- Insulates the copper in one stator slot from the iron; the drive's bus stands at 540 V.
- The slot, from the motor's axis: flat walls from radius 55 to 72.3 along teeth 15 mm wide, 30° apart; a floor of two flats, each square to its tooth, that meet in the slot's middle at radius 74.9; inside corners of 0.8 mm; tooth tips that narrow the mouth to 3.5 mm.
- Stack length 70 mm. The liner goes in from the end, before winding.
- Beyond each end of the stack an insulator's foot, 14.9 wide and 3.3 mm high, continues the tooth. Its 15.6 mm crown overhangs the foot.
- A winding needle 2.6 mm wide passes the mouth. After winding, a plastic wedge 8.4 mm wide slides in behind the liner's lips, and keeps the copper off the tips' bare edges. Winding below 130 °C; varnished later.
- 144,000 a year.

Thin film leaves the slot to the copper. PET of 0.25 mm withstands the bus voltage and the 130 °C, and can be cut with a steel-rule die and creased hot over a form, so it holds the slot's shape by itself.

It is 76 mm long: 3 mm stands out of each end, so that a spark must creep round the edge to reach iron. That also stays 0.3 mm short of the insulator's crown, which then covers the film's edge.

The film follows both walls and the slot's floor. Its outer bends have a radius of 0.85 mm, just over the slot's own 0.8. Two lips, 4.5 mm long, turn in under the tooth tips. They end about 0.9 mm before the tips' edges, clear of the needle.

CAD program (CadQuery, mm):

```python
"""Slot liner."""

import math
import cadquery as cq

SHEET = 0.5
SHEETS = 140
STACK = SHEET * SHEETS
SLOTS = 12
TOOTH_W = 15
TOOTH_FROM = 55
TOOTH_TO = 72.3
TIP = (52.3, 12.2)
LINER_T, LINER_R, LINER_LIP, LINER_OUT = 0.25, 0.6, 4.5, 3  # it stands out of both ends of the slot, for creepage
LINER_L = STACK + 2 * LINER_OUT


def slot_wall():
    """Corners of a slot that lies along X, from the tip of one tooth round to the tip of the next."""
    half = math.pi / SLOTS
    c, s = math.cos(half), math.sin(half)
    side = [(x * c + y * s, y * c - x * s) for x, y in (TIP, (TOOTH_FROM, TOOTH_W / 2), (TOOTH_TO, TOOTH_W / 2))]
    return side + [(TOOTH_TO / c, 0)] + [(x, -y) for x, y in side[::-1]]


def liner_path():
    """Corners of the liner's outer face: the slot's wall, with shorter lips under the tooth tips."""
    wall = [cq.Vector(*p) for p in slot_wall()]
    lips = [root + (tip - root).normalized() * LINER_LIP for tip, root in ((wall[0], wall[1]), (wall[-1], wall[-2]))]
    return [lips[0], *wall[1:-1], lips[1]]


def inner_path(path):
    """Corners of the liner's inner face, LINER_T to the left of the outer one."""
    normals = [cq.Vector(0, 0, 1).cross((b - a).normalized()) for a, b in zip(path, path[1:])]
    before, after = [normals[0], *normals], [*normals, normals[-1]]
    return [p + (m + n) * (LINER_T / (1 + m.dot(n))) for p, m, n in zip(path, before, after)]


def round_corners(body, corners, radius):
    """Fillet the upright edges that stand on the given corners."""
    edges = [
        body.edges("|Z").edges(cq.selectors.NearestToPointSelector((p.x, p.y, LINER_L / 2))).val()
        for p in corners
    ]
    return body.newObject(edges).fillet(radius)


outer = liner_path()
inner = inner_path(outer)

liner = cq.Workplane("XY").polyline(outer + inner[::-1]).close().extrude(LINER_L)
# the inner corners go first, so that the wall is never cut through
liner = round_corners(liner, inner[1:-1], LINER_R)
liner = round_corners(liner, outer[1:-1], LINER_R + LINER_T)

result = liner
```
